- Closes the front of a sealed housing for sonar electronics, at 300 m depth (3.0 MPa) in sea water.
- Datum: the cap's front face and axis.
- Housing tube: 180 mm outside, its end face 16 mm behind the datum. Its 158 mm sealing bore runs from 19 to 44 mm behind the datum. Six M5 threads in its end on a 169 mm circle, the first at 30°.
- The closed housing slides through a lined hole, so nothing may exceed 180 mm across.
- The cap takes four wet connectors and a relief valve, all M16 × 1.5 with 13 mm studs. The connectors' sleeves are 30 mm across.
- Two clamps hold the housing to the frame by M8 screws, 66 mm from the axis at 240° and 300°.
- Needed: 5 a year.

A round part with a sealing fit is a turning job, here in 6061-T6, anodised against sea water.

A 16 mm flange seats on the tube's end, and a 157.9 mm spigot reaches 26 mm inside. It has two grooves for 3.53 mm O-rings, each squeezed by (3.53 − 2.85) ÷ 3.53 = 19 per cent. The sea pushes the cap home with 3.0 × π × 79² = 59 kN, so the six M5 screws only hold it shut in air.

The whole cap is 42 mm thick. As a plain disc it bends to about 1.24 × 3.0 × (79 ÷ 42)² = 13 MPa, which leaves ample room for the stress round the ports.

The relief valve sits in the middle. The connectors stand 46 mm from it, 60° apart over the upper half, which leaves 16 mm between sleeves. The lower half stays free for the two clamps.

The part in FreeCAD (millimetres):

```python
"""Payload cap."""

import math
import FreeCAD as App
import Part
from FreeCAD import Vector

SMALL_D = 180
HOUSING_WALL = 12
FLANGE = 16
SPIGOT = 26
CORD = 3.53
CAP_SCREWS = 6
KEEPER_PITCH = 48
KEEPER_ANGLES = (240, 300)
PORTS = {"port array": (46, 0), "navigator": (46, 60), "trunk": (46, 120), "starboard array": (46, 180)}  # radius, angle
VENT_PORT = (0, 0)
THREADS = {5: (0.8, 4.2, 5.5), 8: (1.25, 6.8, 9)}  # pitch, tapping drill, clearance drill


def polar(r, a, z=0):
    return Vector(r * math.cos(math.radians(a)), r * math.sin(math.radians(a)), z)


def turned(corners):
    """A piece turned about z from its half section (radius, z)."""
    points = [Vector(x, 0, z) for x, z in corners]
    face = Part.Face(Part.makePolygon(points + points[:1]))
    return face.revolve(Vector(0, 0, 0), Vector(0, 0, 1), 360)


def bore(at, d, depth, tap=0, tap_depth=0):
    """A hole down from the cap's front, with its thread and drill point."""
    r = d / 2
    thread = [(tap / 2, 1), (tap / 2, -tap_depth), (r, -tap_depth)] if tap else [(r, 1)]
    tool = turned([(0, 1), *thread, (r, -depth), (0, -depth - r / math.tan(math.radians(59)))])
    return tool.translated(at)


def tapped(at, m, depth):
    pitch, drill_d, _ = THREADS[m]
    return bore(at, drill_d, depth + 3 * pitch, m, depth)


def clear(at, m, depth):
    return bore(at, THREADS[m][2], depth)


def seat_r(d):
    return d / 2 - HOUSING_WALL + 1


def cap_screws(d):
    return [polar((d / 2 + seat_r(d)) / 2, 360 * (k + 0.5) / CAP_SCREWS) for k in range(CAP_SCREWS)]


def gland_groove(r, z, cord):
    """Corners of an O-ring's groove in a spigot of radius r, toward -z: a fifth of squeeze."""
    root, half = r - round(0.8 * cord, 1), round(0.68 * cord, 1)
    return [(r, z + half), (root, z + half), (root, z - half), (r, z - half)]


RING_ZS = (-FLANGE - 8, -FLANGE - 17)
CAP_T = FLANGE + SPIGOT


def cap_holes(d):
    holes = [clear(p, 5, FLANGE + 1) for p in cap_screws(d)]
    holes += [bore(polar(*port), 16 - 1.5, CAP_T + 1, 16, 16) for port in [*PORTS.values(), VENT_PORT]]
    holes += [tapped(polar(d / 2 - KEEPER_PITCH / 2, a), 8, 16) for a in KEEPER_ANGLES]
    return holes


d = SMALL_D

r = seat_r(d) - 0.05
cap = turned([
    (0, 0), (d / 2 - 1, 0), (d / 2, -1), (d / 2, -FLANGE), (r, -FLANGE),
    *(c for z in RING_ZS for c in gland_groove(r, z, CORD)),
    (r, -CAP_T + 1.5), (r - 1.5, -CAP_T), (0, -CAP_T),
])

result = cap.cut(cap_holes(d))
Part.show(result)
```
